Holds down the stem of a gate valve and carries its upper bearing. Heights are from the top face of the cover on which it sits.

- Below: a bush flange 34.5 mm across stands 2 mm up and sets the centre; round it a 2.5 mm O-ring lies in a step 42.5 mm across and 2 mm deep.
- Stem: 21.8 mm, with a 34 mm collar from 2 to 8.
- Upper bush, pressed in from below: 34.5 × 4 mm flange, 28.05 mm seat, 22 mm long overall, thrust face at 8.2. A 2 mm O-ring round it, at 26.7, seals it in its seat, and two on the stem seal its bore.
- Above: an actuator flange rests at height 12 and is centred by its bore, 45.2 to 45.5 mm when coated. Its drain, in the same bore, ends at 24 and must stay open.
- Two M10 screws pass through, 38 mm either side of the stem.
- 15 kN upwards; outdoors; 24 bar if the lower seal fails.
- 3,000 a year.

The stem's upward thrust goes through this part into the actuator flange and its screws, so it is a solid ductile iron casting, turned from both ends and epoxy coated.

Its plate is 12 mm thick, 60 mm wide in the middle and narrowing to 24 mm ends round the screws. From below, a 34.6 mm recess drops over the lower bush's flange. It stays uncoated, so its 0.1 mm of play is kept. Recess and 28 mm bush seat are cut in one holding, which lines up the two bearings.

The register for the actuator flange is turned to 44.3 mm. With up to 0.4 mm of coat per side it reaches 45.1 mm and still enters. It stands only 6 mm high, so the upper half of the drain stays open.

Above it a 36 mm boss covers the bush, and a lip with a 23 mm bore shields the bush's end. The boss wall is only 4 mm: at 24 bar, 2.4 × 14 / 4 = 8.4 MPa.

The model, in FreeCAD:

```python
"""Gland. Its recess centres it on the bonnet bush's flange, and its register centres the actuator flange."""

import FreeCAD as App
import Part
from FreeCAD import Vector
from math import acos, cos, radians, sin, tan

DRAFT = 2
COAT_MAX = 0.4
FIT = 0.1  # the least play of a register
NECK_D = 60
LUG_D = 24
TOP_SCREW_Y = 38
SEAL_H = 2
COLLAR_T = 6
END_PLAY = 0.2
BUSH_D = 28
BUSH_FLANGE_D = 34.5
BUSH_FLANGE_T = 4
GLAND_BUSH_L = 22
LEAD_IN, LEAD_IN_ANGLE = 0.5, 30
LEAD_IN_L = LEAD_IN / tan(radians(LEAD_IN_ANGLE))
COLLAR_FOOT = BUSH_FLANGE_T - SEAL_H
GLAND_BUSH_Z = COLLAR_FOOT + COLLAR_T + END_PLAY
GLAND_D, GLAND_H, GLAND_R, LIP_BORE = 36, 34, 3, 23
GLAND_T, REGISTER_H = 12, 6
RECESS_D, RECESS_H = BUSH_FLANGE_D + FIT, GLAND_BUSH_Z + BUSH_FLANGE_T  # bare iron, greased and sealed in by the O-rings
SEAT_END = GLAND_BUSH_Z + GLAND_BUSH_L + LEAD_IN
TOP_BORE = 46
REGISTER_D = TOP_BORE - 4 * COAT_MAX - FIT
CLEAR_D = 11
TOP_SCREWS = [(0, TOP_SCREW_Y), (0, -TOP_SCREW_Y)]


def lozenge(middle, end, reach, z):
    """A plan round a middle circle and two end circles at y = +-reach."""
    turn = acos((middle - end) / 2 / reach)
    x, y = sin(turn) / 2, cos(turn) / 2
    p = [
        Vector(middle * x, -middle * y, z),
        Vector(middle / 2, 0, z),
        Vector(middle * x, middle * y, z),
        Vector(end * x, reach + end * y, z),
        Vector(0, reach + end / 2, z),
        Vector(-end * x, reach + end * y, z),
        Vector(-middle * x, middle * y, z),
        Vector(-middle / 2, 0, z),
        Vector(-middle * x, -middle * y, z),
        Vector(-end * x, -reach - end * y, z),
        Vector(0, -reach - end / 2, z),
        Vector(end * x, -reach - end * y, z),
    ]
    edges = []
    for i in range(0, 12, 3):
        edges.append(Part.Arc(p[i], p[i + 1], p[i + 2]).toShape())
        edges.append(Part.LineSegment(p[i + 2], p[(i + 3) % 12]).toShape())
    return Part.Wire(edges)


profile = [
    (0, 0),
    (RECESS_D / 2 + LEAD_IN, 0),
    (RECESS_D / 2, LEAD_IN_L),
    (RECESS_D / 2, RECESS_H),
    (BUSH_D / 2 + LEAD_IN, RECESS_H),
    (BUSH_D / 2, RECESS_H + LEAD_IN_L),
    (BUSH_D / 2, SEAT_END),
    (LIP_BORE / 2, SEAT_END),
    (LIP_BORE / 2, GLAND_H),
    (0, GLAND_H),
    (0, 0),
]
bore = Part.Face(Part.makePolygon([Vector(x, 0, z) for x, z in profile]))
bore = bore.revolve(Vector(0, 0, 0), Vector(0, 0, 1), 360)

inset = GLAND_T * tan(radians(DRAFT))
flange = Part.makeLoft([
    lozenge(NECK_D, LUG_D, TOP_SCREW_Y, 0),
    lozenge(NECK_D - 2 * inset, LUG_D - 2 * inset, TOP_SCREW_Y, GLAND_T),
], True, True)

neck = Part.makeCylinder(GLAND_D / 2, GLAND_H)
neck = neck.makeFillet(GLAND_R, [e for e in neck.Edges if e.BoundBox.ZMin > GLAND_H / 2])
register = Part.makeCylinder(REGISTER_D / 2, GLAND_T + REGISTER_H)

gland = flange.multiFuse([neck, register]).removeSplitter()
gland = gland.cut(bore)
for x, y in TOP_SCREWS:
    gland = gland.cut(Part.makeCylinder(CLEAR_D / 2, GLAND_T, Vector(x, y, 0)))

result = gland.removeSplitter()
Part.show(result)
```
